We need the corner joint of a drone's landing gear, where a level tube under the body meets a leg.

- Datum: the point where both tubes' axes cross.
- Level tube: 22 mm outside, 1 mm wall, running inward; it ends 20 mm from the datum.
- Leg: 22 mm outside, 0.8 mm wall, running down and outward at 17° from the vertical; it also ends 20 mm from the datum.
- Both tubes are aluminium 7075-T6 and may be cross-drilled.
- A drifting landing puts about 35 N m of twist and 0.5 kN of pull on each joint, and bends the corner open and shut.
- No play may develop, and a bent tube must be replaceable.
- Outdoors, on wet grass and grit.
- 240 a year, for left and right alike.

A pin alone would not do. At 35 N m it sees 35 / 0.022 = 1.6 kN at each end, which is 660 MPa on the leg's 0.8 mm wall. So each socket has a 3 mm spring pin and also a slit with an M3 clamp screw, which shares the twist and takes up the play. Both come undone for a new tube.

The angle, ears and bosses suit investment casting in A356, at 240 a year from one wax die. The sockets are bored to 22.15 mm afterwards, 28 mm deep for the level tube and 38 mm for the leg. About 2 mm of wall stays round them, with thicker bands under the clamps.

A 3 mm web fills the inside of the bend, where opening and shutting would strain it most. The bend is hollow as far as a straight core can be drawn out through the level socket. The leg's end is cast solid and drilled.

CAD program (CadQuery, mm):

```python
"""Elbow."""

import math
import cadquery as cq

GEAR_D = 22
SPLAY = 17
SKID_D = 25
CAST_T = 2
CAST_PLAY = 0.15
BAND_H = 1
BAND_L = 8
CAST_EAR_OUT = 5.5
EAR_W = 7.8
EAR_NEAR = 4
EAR_FAR = 6.5
PINCH_SLIT = 2.5
PINCH_DEPTH = 15
LEAD_IN = 0.6
ELBOW_TOP, ELBOW_LEG, ELBOW_BEND, ELBOW_STOP, ELBOW_WEB_R, ELBOW_WEB_T = 48, 58, 24, 20, 40, 3
ELBOW_CORE, ELBOW_CORE_END = 20, 11
GEAR_PIN = 3
END_PIN = 8
PIN_BOSS = 8
X, Y, Z = cq.Vector(1, 0, 0), cq.Vector(0, 1, 0), cq.Vector(0, 0, 1)


def frame(origin, z_dir, x_dir):
    return cq.Location(cq.Plane(cq.Vector(origin), x_dir, z_dir))


def stub(place, d, start, end):
    """A round bar along the Z of a place."""
    return cq.Workplane(cq.Plane(place)).workplane(offset=start).circle(d / 2).extrude(end - start)


def pinch_screw(place, d, out):
    return place * frame((d / 2 + out, PINCH_SLIT / 2 + EAR_NEAR, 0), Y, X)


def pinch_ear(place, d, out):
    return (
        cq.Workplane(cq.Plane(pinch_screw(place, d, out)))
        .pushPoints([(-out / 2, 0)])
        .slot2D(out + EAR_W, EAR_W)
        .extrude(-(EAR_NEAR + PINCH_SLIT + EAR_FAR))
    )


def slit(place, depth=PINCH_DEPTH, beyond=1):
    """From so deep in a socket to beyond its mouth."""
    corner = place * cq.Location((GEAR_D / 4, 0, BAND_L / 2 - depth))
    return cq.Workplane(cq.Plane(corner)).box(GEAR_D, PINCH_SLIT, depth + beyond, centered=(False, True, False))


def socket(place, d, start, end):
    """The bore for a gear tube along the Z of a place, with a lead-in at its open end."""
    r = d / 2
    tube = (
        cq.Workplane("XZ")
        .polyline([(0, start), (r, start), (r, end - LEAD_IN), (r + LEAD_IN, end), (0, end)])
        .close()
        .revolve(360, (0, 0, 0), (0, 1, 0))
    )
    return cq.Workplane(obj=tube.val().moved(place))


def across(place):
    """The axis of a pin through a fitting, along the Y of a place."""
    return place * frame((0, 0, 0), Y, X)


def cast_fitting(casting, sockets, pinches, pins):
    """Bored, drilled and tapped. Pin and clamp bear 50 N m of twist or 4 kN of pull; a landing with 1 m/s of drift asks 35 N m and 0.5 kN."""
    fitting = casting
    for place, d, start, end in sockets:
        fitting = fitting.cut(socket(place, d + CAST_PLAY, start, end))
    for pinch in pinches:
        screw = pinch_screw(*pinch)
        fitting = (
            fitting.cut(stub(screw, 6, 0, 6))
            .cut(stub(screw, 3.2, -EAR_NEAR, 0))
            .cut(stub(screw, 3, -EAR_NEAR - PINCH_SLIT - EAR_FAR - 3, 0))
        )
    for pin in pins:
        fitting = fitting.cut(stub(pin, GEAR_PIN, -SKID_D, SKID_D))
    return fitting


PIN_REACH = CAST_T + BAND_H  # a pin's boss stands as high as the bands
DOWN_LEG = cq.Vector(math.sin(math.radians(SPLAY)), 0, -math.cos(math.radians(SPLAY)))
ELBOW_SOCKETS = [
    (frame((0, 0, 0), X * -1, Z), GEAR_D, ELBOW_STOP, ELBOW_TOP),
    (frame((0, 0, 0), DOWN_LEG, DOWN_LEG.cross(Y)), GEAR_D, ELBOW_STOP, ELBOW_LEG),
]
ELBOW_PINCHES = [(place * cq.Location((0, 0, end - BAND_L / 2)), d, CAST_EAR_OUT) for place, d, _, end in ELBOW_SOCKETS]
ELBOW_PINS = [across(place * cq.Location((0, 0, ELBOW_STOP + END_PIN))) for place, *_ in ELBOW_SOCKETS]


def elbow_bend(d):
    tangent = ELBOW_BEND * math.tan(math.radians(90 - SPLAY) / 2)
    path = (
        cq.Workplane("XZ")
        .moveTo(-ELBOW_TOP, 0)
        .lineTo(-tangent, 0)
        .tangentArcPoint((DOWN_LEG.x * tangent, DOWN_LEG.z * tangent), relative=False)
        .lineTo(DOWN_LEG.x * ELBOW_LEG, DOWN_LEG.z * ELBOW_LEG)
    )
    return cq.Workplane("YZ", origin=(-ELBOW_TOP, 0, 0)).circle(d / 2).sweep(path)


def elbow_core():
    """The hollow of the bend: what a straight core can leave through the top tube's socket."""
    return stub(ELBOW_SOCKETS[0][0], ELBOW_CORE, -GEAR_D, ELBOW_STOP + 1).intersect(elbow_bend(GEAR_D - 0.5))


def elbow_casting():
    """A web stiffens the inside of its bend. The leg's end is cast solid."""
    half = math.radians(90 + SPLAY) / 2
    reach, inward = (GEAR_D / 2 + CAST_T - 0.5 + ELBOW_WEB_R) / math.sin(half), (DOWN_LEG - X).normalized()
    side = reach * math.cos(half)
    corners = [inward * (GEAR_D / 2), X * -side, inward * reach, DOWN_LEG * side]
    web = (
        cq.Workplane("XZ")
        .polyline([(p.x, p.z) for p in corners])
        .close()
        .extrude(ELBOW_WEB_T / 2, both=True)
        .cut(
            cq.Workplane("XZ")
            .moveTo(inward.x * reach, inward.z * reach)
            .circle(ELBOW_WEB_R)
            .extrude(ELBOW_WEB_T, both=True)
        )
    )
    elbow = elbow_bend(GEAR_D + 2 * CAST_T).union(web)
    for pin in ELBOW_PINS:
        elbow = elbow.union(stub(pin, PIN_BOSS, -GEAR_D / 2 - PIN_REACH, GEAR_D / 2 + PIN_REACH))
    for place, d, out in ELBOW_PINCHES:
        elbow = elbow.union(stub(place, d + 2 * (CAST_T + BAND_H), -BAND_L / 2, BAND_L / 2))
        elbow = elbow.union(pinch_ear(place, d, out))
    return elbow.cut(slit(ELBOW_PINCHES[0][0])).cut(elbow_core())


result = (
    cast_fitting(elbow_casting(), ELBOW_SOCKETS, ELBOW_PINCHES, ELBOW_PINS)
    .cut(stub(ELBOW_SOCKETS[1][0], ELBOW_CORE, ELBOW_CORE_END, ELBOW_STOP))
    .cut(slit(ELBOW_PINCHES[1][0]))
)
```
